A signal lamp sits in a rounded corner of the truck's body, and this is what its light shines through. White LEDs on a flat board lie behind it. They should read as two even areas, not as dots.

The lamp's housing follows the body's curve. Its front face is 1 mm under the body's surface and its inner face 5.1 mm under. It has two slanted openings: a main one, about 128 wide and 36 high overall, and above part of it a marker, about 48 x 14, with a bar of nearly 5 mm between. Take the middle of the board as datum, seen from outside: the openings together span 62 to the right, 66 to the left, 15 down and 21 up, with the marker on the right. Two posts for the board's screws stand 29 above and below it, up to 6.8 thick.

Expect wiping and the odd knock, indoors. Two per truck, 400 a year.

Milky polycarbonate spreads the light of the single LEDs and stands knocks. Injection moulding gives both windows on one plate, so there is one piece to place and bond.

The plate is 140 x 48 and 2 thick, and follows the curve of the housing's inner face with 0.12 left for adhesive. It overlaps the openings by nearly 3 mm or more all round for the bond. Its height of 48 passes between the two screw posts.

The windows rise through the openings to 0.5 under the body's surface. They stand 0.5 proud of the housing, so a cloth finds no pocket there, yet stay inside the body's outline. They are hollow from behind, with walls of 2: solid blocks would be almost 7 thick beside a 2 mm plate and would sink as they cool.

The windows' sides have 1° of draft, inside and out, and the mould parts along the curved back. The plate's edge is straight, but at about 2 high it still leaves the mould.

The part in build123d (millimetres):

```python
"""Right lens."""

from functools import cache
from math import cos, radians, sin, tan
from build123d import *

NOSE, END_R, HALF_WIDTH, CORNER_R = 535, 600, 406, 120  # the body's plan at the shell's hem; an "inset" is measured from it
HEM_Z, CREASE_Z, SHELL_TOP = 77, 212, 249
SHELL_WALL = 3
SHELL_DRAFT = 2
SHOULDER = 32
SHOULDER_R = 10
SLOT_LOW = 141
SLOT_HIGH = 190
LAMP_ANGLE, LAMP_BACK = 38, 524  # the plane of a lamp's board: its heading and its distance from the spin axis
LAMP_WALL = 2
LAMP_SINK = 1
LENS_MAIN = [(-55, -15), (0, -15, 150), (58, -5, 8), (67, 21), (6, 21), (-7, 2, 8), (-64, 2)]
LENS_MARKER = [(-58, 7), (-15, 7), (-5, 21), (-48, 21, 8)]
LENS_PLATE = (140, 48)
GLUE = 0.12
CUT, KEEP = Mode.SUBTRACT, Mode.INTERSECT
FAR = 1200


def four(x, y, about=(0, 0)):
    return [(about[0] + a * x, about[1] + b * y) for a, b in ((1, 1), (-1, 1), (-1, -1), (1, -1))]


def rounded(points, radius, grow=0):
    """A corner with a third number takes that as its radius."""
    with BuildSketch() as sketch:
        Polygon(*[p[:2] for p in points], align=None)
        for x, y, r in [p for p in points if len(p) == 3]:
            fillet(sketch.vertices().sort_by_distance((x, y, 0))[0], r)
        fillet([sketch.vertices().sort_by_distance((*p, 0))[0] for p in points if len(p) == 2], radius)
        if grow:
            offset(amount=grow)
    return sketch.sketch


def oblong(nose, end_r, half, corner_r):
    """Straight sides and bowed ends."""
    with BuildSketch() as sketch:
        with Locations((0, end_r - nose)):
            Circle(end_r)
        with Locations((0, nose - end_r)):
            Circle(end_r, mode=KEEP)
        Rectangle(2 * half, FAR, mode=KEEP)
        fillet([v for v in sketch.vertices() if abs(abs(v.X) - half) < 1e-3], corner_r)
    return sketch.sketch


def plan(inset=0):
    return oblong(NOSE - inset, END_R - inset, HALF_WIDTH - inset, CORNER_R - inset)


def lamp_plane(side=1):
    """The face of a front lamp's board: z points outward, y up."""
    a = side * radians(LAMP_ANGLE)
    return Plane((LAMP_BACK * sin(a), -LAMP_BACK * cos(a), (SLOT_LOW + SLOT_HIGH) / 2), x_dir=(cos(a), sin(a), 0), z_dir=(sin(a), -cos(a), 0))


@cache
def skin(wall=0.0, low=HEM_Z - 20):
    """The body's outer shape, or the room that lies a wall inside it."""
    lean = lambda z: wall + (z - HEM_Z) * tan(radians(SHELL_DRAFT))
    crease, top = CREASE_Z - wall / 3, SHELL_TOP - wall
    with BuildPart() as body:
        loft([Pos(Z=low) * plan(lean(low)), Pos(Z=crease) * plan(lean(crease)), Pos(Z=top) * plan(SHOULDER + wall / 2)], ruled=True)
        fillet([e for e in body.edges() if min(abs(e.center().Z - z) for z in (crease, top)) < 1e-3], SHOULDER_R - wall)
    return body.part


LAMP_DEPTH = SHELL_WALL + GLUE + LAMP_WALL
LENS_DEPTH = LAMP_DEPTH + GLUE + LAMP_WALL


def under_lamp(depth):
    """What lies that deep under the skin or deeper, in a lamp's frame."""
    return lamp_plane().to_local_coords(skin(depth))


def lens_pads(grow=0):
    return [rounded(points, 3, grow) for points in (LENS_MAIN, LENS_MARKER)]


@cache
def make_left_lens():
    """Two hollow, milky windows on one plate."""
    with BuildPart() as plate:
        extrude(rounded(four(LENS_PLATE[0] / 2, LENS_PLATE[1] / 2), 3), amount=30, both=True)
        add(under_lamp(LAMP_DEPTH + GLUE), mode=KEEP)
    with BuildPart() as hollows:
        for pad in lens_pads(-LAMP_WALL):
            extrude(pad, amount=25, dir=(0, 0, 1), taper=1)
        add(under_lamp(LAMP_SINK / 2 + LAMP_WALL), mode=KEEP)
    with BuildPart() as lens:
        for pad in lens_pads():
            extrude(pad, amount=25, dir=(0, 0, 1), taper=1)
        add(under_lamp(LAMP_SINK / 2), mode=KEEP)
        add(plate.part)
        add([under_lamp(LENS_DEPTH), hollows.part], mode=CUT)
    return lens.part


with BuildPart() as lens:
    add(mirror(make_left_lens(), Plane.YZ, mode=Mode.PRIVATE))

result = lens.part
```
